Two 608 bearings carry a robot's shoulder shaft, and something must keep their inner rings apart. The outer rings are pressed against fixed steps, which leaves 11.8 mm between the bearings' facing sides.

The shaft measures 7.99 mm and is pushed through by hand. The inner rings are 12.5 mm across, and the housing between the bearings is 19 mm.

When the pulley is pushed home it squeezes the inner rings together. That should take up the bearings' end play, about 0.05 mm in each, and load them no further. We build 450 shoulders a year.

The length is what matters. End play is counted from one stop to the other, so from the middle each inner ring can move in by only half of its 0.05 mm before the balls take load. With the outer rings fixed 11.8 mm apart, a sleeve of 11.8 − 2 × 0.025 = 11.75 mm stops them just there. A longer one would leave the arm loose, and a shorter one would let the pulley preload the balls. Taking off the whole 0.05 mm for each bearing would give 11.7 mm, and the pulley would press each inner ring 0.025 mm too far.

A length that close calls for turning. I use 303 stainless, which won't creep under the squeeze as a plastic sleeve would.

The outside is 11.5 mm, so the sleeve bears on the 12.5 mm inner rings alone and stays well clear of the housing. The bore is 8.1 mm, and the shaft passes without catching.

The part in FreeCAD (millimetres):

```python
"""Bearing spacer."""

import FreeCAD as App
import Part
from FreeCAD import Vector

MOTOR_FACE_X = 33
BRACKET_X = 7
BEARING_W = 7
BEARING_SUNK = 0.2
BEARING_XS = (BRACKET_X, MOTOR_FACE_X - BEARING_SUNK - BEARING_W)
SHAFT_SPACER_D = 11.5
SHAFT_SPACER_BORE = 8.1
BEARING_END_PLAY = 0.05  # of each, from stop to stop; each inner ring moves in by half of it, so the length below takes it off once for both
BEARING_SPACER_L = BEARING_XS[1] - BEARING_XS[0] - BEARING_W - BEARING_END_PLAY
length = BEARING_SPACER_L

spacer = Part.makeCylinder(SHAFT_SPACER_D / 2, length)
hole = Part.makeCylinder(SHAFT_SPACER_BORE / 2, length + 2, Vector(0, 0, -1))
spacer = spacer.cut(hole)

result = spacer
Part.show(result)
```
